- What it does: keeps a small ball bearing from leaving its seat in a robot's wrist, behind the last joint's reducer.
- Wrist body: a flat seat at the bottom of a 62 mm bore. The bearing's outer ring, 16 mm outside and 11 mm inside, ends flush with this seat.
- Turning parts: the inner ring is 10.6 mm across, and a 10.4 mm spacer goes on outward from it. Neither may be touched.
- Reducer: its case, also centred in the 62 mm bore, stands 3 mm off the seat. Eight M3 screws pass through it into the wrist body on a 55 mm circle, the first at 22.5°.
- Thrust from the shaft: about 50 N, either way.
- Surroundings: grease, up to about 60 °C.
- Yearly need: 300.

The reducer's eight screws already cross this gap, so they can clamp the retainer too and it needs no fastening of its own. That makes it a plain disc, 3 mm thick, filling the space between seat and case.

Its bore is the real choice. It must be smaller than the 16 mm outer ring and larger than everything that turns. At 13.5 mm it overlaps the ring by 1.25 mm all round and clears the spacer by 1.55 mm.

The outside is 61.8 mm, so the disc drops into the 62 mm bore and leaves the centring to the reducer. Eight 3.4 mm holes let the M3 screws through. A thrust of 50 N is little for 3 mm of 6061, which is turned and then drilled in a jig. It runs in grease and gets no coating.

The model, in build123d:

```python
"""Bearing retainer."""

import math
from collections import namedtuple
from build123d import *

LEAD_IN = 0.5
DRILL_POINT = 140
SEAL_LEAD_IN = (20, 2)  # degrees, length: at a bore that an O-ring is pushed into
PITCH = {3: 0.5, 4: 0.7, 5: 0.8, 6: 1, 8: 1.25, 10: 1.5}
CLEAR = {3: 3.4, 4: 4.5, 5: 5.5, 6: 6.6, 8: 9, 10: 11, 16: 17.5}


def ring(pcd, count, start=0, centre=(0, 0)):
    """Evenly spaced points on a pitch circle."""
    return [polar(pcd / 2, start + 360 * k / count, centre) for k in range(count)]


def polar(radius, angle, centre=(0, 0)):
    return centre[0] + radius * math.cos(math.radians(angle)), centre[1] + radius * math.sin(math.radians(angle))


Wave = namedtuple("Wave", "case flexspline bearing generator case_ring out_ring out_screw ratio grams")
WAVES = {
    "J4": Wave([(36.5, 5), (45, 5), (45, 22), (55, 22), (55, 40), (43.98, 40), (43.98, 49, -0.5), (19.3, 49), (19.3, 43), (31.3, 43), (31.3, 21), (36.5, 21), (36.5, 19), (43, 19), (43, 7), (36.5, 7)],
               [(15, 0), (35.98, 0, -0.5), (35.98, 20), (31, 20), (31, 42), (30, 42), (30, 20), (15, 20)], (72.06, 86, 7, 19),
               [(14.5, 21), (19, 21), (19, 31), (29.95, 31), (29.95, 41), (18.98, 41), (18.98, 68, -0.5), (14.5, 68)], (100, 12, 15), (58, 8, 22.5), 5, 50, (900, 520, 160, 330)),
    "J5": Wave([(24.5, 3), (35, 3), (35, 28), (22.5, 28, -0.3), (22.5, 12), (24.5, 12), (24.5, 11), (31, 11), (31, 4), (24.5, 4)],
               [(0, -2), (10.99, -2, -0.5), (10.99, 0), (24, 0), (24, 11.5), (22, 11.5), (22, 24), (21.2, 24), (21.2, 11.5), (0, 11.5)], (48.1, 62, 4, 11),
               [(4, 12), (8, 12), (8, 16.5), (21.15, 16.5, -0.3), (21.15, 22), (4, 22)], (60, 8, 22.5), (35, 10, 0), 4, 80, (330, 170, 80, 70)),
    "J6": Wave([(20.5, 4), (30.98, 4, -0.5), (30.98, 23, -0.5), (19.3, 23), (19.3, 12), (20.5, 12), (20.5, 11), (25, 11), (25, 5), (20.5, 5)],
               [(0, -3), (3.98, -3, -0.5), (3.98, 0), (20, 0), (20, 11.5), (19, 11.5), (19, 22), (18.2, 22), (18.2, 11.5), (0, 11.5)], (40.1, 50, 5, 11),
               [(4, 12), (8, 12), (8, 16.5), (18.15, 16.5, -0.3), (18.15, 21), (4, 21)], (55, 8, 22.5), (17, 6, 30), 4, 50, (250, 115, 45, 50)),
}
RETAINER = [(6.75, 0, -0.3), (30.9, 0, -0.3), (30.9, 3, -0.3), (6.75, 3, -0.3)]
WAYS = {"+X": (1, 0, 0), "-X": (-1, 0, 0), "+Y": (0, 1, 0), "-Y": (0, -1, 0), "+Z": (0, 0, 1), "-Z": (0, 0, -1)}


def seat(way, level, at=(0, 0)):
    """The plane that looks along way; level lies on that axis, at on the two others."""
    origin = list(at[:2])
    origin.insert("XYZ".index(way[1]), level)
    return Plane(tuple(origin), x_dir=(0, 1, 0) if way[1] == "X" else (1, 0, 0), z_dir=WAYS[way])


def seats(way, level, points):
    return [seat(way, level, at) for at in points]


def corners(field):
    """A field as a contour."""
    u0, u1, v0, v1, r = field
    return [(u0 + r, v0 + r, r), (u1 - r, v0 + r, r), (u1 - r, v1 - r, r), (u0 + r, v1 - r, r)]


def contour(circles, inset=0):
    """The face inside a row of circles and their common tangents."""
    circles = [(Vector(u, v), r - inset) for u, v, r in circles]
    tangents = []
    for (a, ra), (b, rb) in zip(circles, circles[1:] + circles[:1]):
        outward = (b - a).normalized().rotate(Axis.Z, -math.degrees(math.acos((ra - rb) / (b - a).length)))
        tangents.append((a + outward * ra, b + outward * rb))
    edges = []
    for (p, q), (onward, _) in zip(tangents, tangents[1:] + tangents[:1]):
        edges += [Edge.make_line(p, q), Edge.make_tangent_arc(q, q - p, onward)]
    return Face(Wire(edges))


def chamfered(profile):
    """A profile with its chamfers as corners of their own."""
    points = []
    for before, (r, z, *edge), after in zip(profile[-1:] + profile[:-1], profile, profile[1:] + profile[:1]):
        if edge and edge[0] < 0:
            for other in (before, after):
                share = -edge[0] / math.dist(other[:2], (r, z))
                points.append((r + (other[0] - r) * share, z + (other[1] - z) * share))
        else:
            points.append((r, z, *edge))
    return points


def turned(profile, plane=Plane.XY):
    """A profile revolved about the axis of a plane."""
    points = chamfered(profile)
    with BuildPart() as part:
        with BuildSketch(Plane.XZ) as sketch:
            Polygon(*[p[:2] for p in points], align=None)
            for r, z, radius in (p for p in points if len(p) == 3):
                fillet(sketch.vertices().sort_by_distance((r, z, 0))[0], radius)
        revolve(axis=Axis.Z)
    return plane.location * part.part.solid()


def tube(bore, outside, z0, z1):
    """The profile of a plain ring."""
    return [(bore / 2, z0), (outside / 2, z0), (outside / 2, z1), (bore / 2, z1)]


def prism(circles, plane, height, taper=0, edge=0, inset=0):
    """A contour raised from a plane, with draft and a rounded far edge."""
    with BuildPart() as part:
        extrude(contour(circles, inset), abs(height), dir=(0, 0, 1), taper=taper)
        if edge:
            fillet(part.faces().sort_by(Axis.Z)[-1].edges(), edge)
    solid = part.part.solid()
    return plane.location * (solid if height > 0 else solid.mirror(Plane.XY))


Drilled = namedtuple("Drilled", "planes d depth counterbore", defaults=[None])
Tapped = namedtuple("Tapped", "planes d depth pitch", defaults=[None])
Reamed = namedtuple("Reamed", "planes d depth")
Spotfaced = namedtuple("Spotfaced", "planes d depth")
Slot = namedtuple("Slot", "plane length width depth")
Bored = namedtuple("Bored", "plane steps fits cored eased")
Pocket = namedtuple("Pocket", "plane size radius depth cored")
Faced = namedtuple("Faced", "plane size height spigot", defaults=[8, 0])


def pilot_hole(cut):
    """Diameter and full depth of the drill that opens a hole."""
    if isinstance(cut, Tapped):
        pitch = cut.pitch or PITCH[cut.d]
        return round(cut.d - pitch + 0.01, 1), cut.depth + 2 * pitch
    return (round(cut.d - 0.2, 1), cut.depth + 1) if isinstance(cut, Reamed) else (cut.d, cut.depth + 0.5)


def drill_tip(d):
    return d / 2 / math.tan(math.radians(DRILL_POINT / 2))


def hole_profile(cut):
    if isinstance(cut, Spotfaced):
        return tube(0, cut.d, -cut.depth, 1)
    d, depth = pilot_hole(cut)
    wide, deep = (cut.counterbore or (d, 0)) if isinstance(cut, Drilled) else (cut.d, cut.depth)
    step = [(wide / 2, -deep), (d / 2, -deep)] if deep else []
    return [(0, 1), (wide / 2, 1), *step, (d / 2, -depth), (0, -depth - drill_tip(d))]


def bore_profile(cut):
    points, top = [], 0
    for d, depth in cut.steps:
        angle, length = SEAL_LEAD_IN if d in cut.eased else (45, LEAD_IN)
        points += [(d / 2 + round(length * math.tan(math.radians(angle)), 3), -top), (d / 2, -top - length)] if d in cut.fits else [(d / 2, -top)]
        points.append((d / 2, -depth))
        top = depth
    return [(0, 1), (points[0][0], 1), *points, (0, -top)]


def machine(cuts):
    """Takes machined features out of the part that is being built."""
    for cut in cuts:
        if isinstance(cut, Bored):
            add(turned(bore_profile(cut), cut.plane), mode=Mode.SUBTRACT)
        elif isinstance(cut, Pocket):
            u, v = cut.size
            add(prism(corners((-u / 2, u / 2, -v / 2, v / 2, cut.radius)), cut.plane.offset(-cut.depth), cut.depth + 1), mode=Mode.SUBTRACT)
        elif isinstance(cut, Slot):
            ends = [(side * (cut.length - cut.width) / 2, 0, cut.width / 2) for side in (-1, 1)]
            add(prism(ends, cut.plane.offset(-cut.depth), cut.depth + 1), mode=Mode.SUBTRACT)
        elif isinstance(cut, Faced) and isinstance(cut.size, tuple):
            extrude(Face.make_rect(*cut.size, cut.plane), cut.height, dir=cut.plane.z_dir, mode=Mode.SUBTRACT)
        elif isinstance(cut, Faced):
            r, h = cut.spigot / 2, cut.height
            inside = [(r - LEAD_IN - 1, h + 1), (r, h - LEAD_IN), (r, 0)] if r else [(0, h + 1), (0, 0)]
            add(turned([(cut.size / 2, 0), (cut.size / 2, h + 1), *inside], cut.plane), mode=Mode.SUBTRACT)
        else:
            hole = turned(hole_profile(cut))
            with Locations(*cut.planes):
                add(hole, mode=Mode.SUBTRACT)


def top_of(profile):
    return max(point[1] for point in profile)


def flange_holes(profile, points, screw, thickness=None, counterbore=None):
    """Clearance holes through a flange that lies on z = 0."""
    thickness = thickness or top_of(profile)
    return Drilled(seats("+Z", thickness, points), CLEAR[screw], thickness, counterbore)


RETAINER_CUTS = [flange_holes(RETAINER, ring(*WAVES["J6"].case_ring), 3)]
profile = RETAINER
cuts = RETAINER_CUTS

with BuildPart() as part:
    with BuildSketch(Plane.XZ):
        Polygon(*chamfered(profile), align=None)
    revolve(axis=Axis.Z)
    machine(cuts)

result = part.part
```
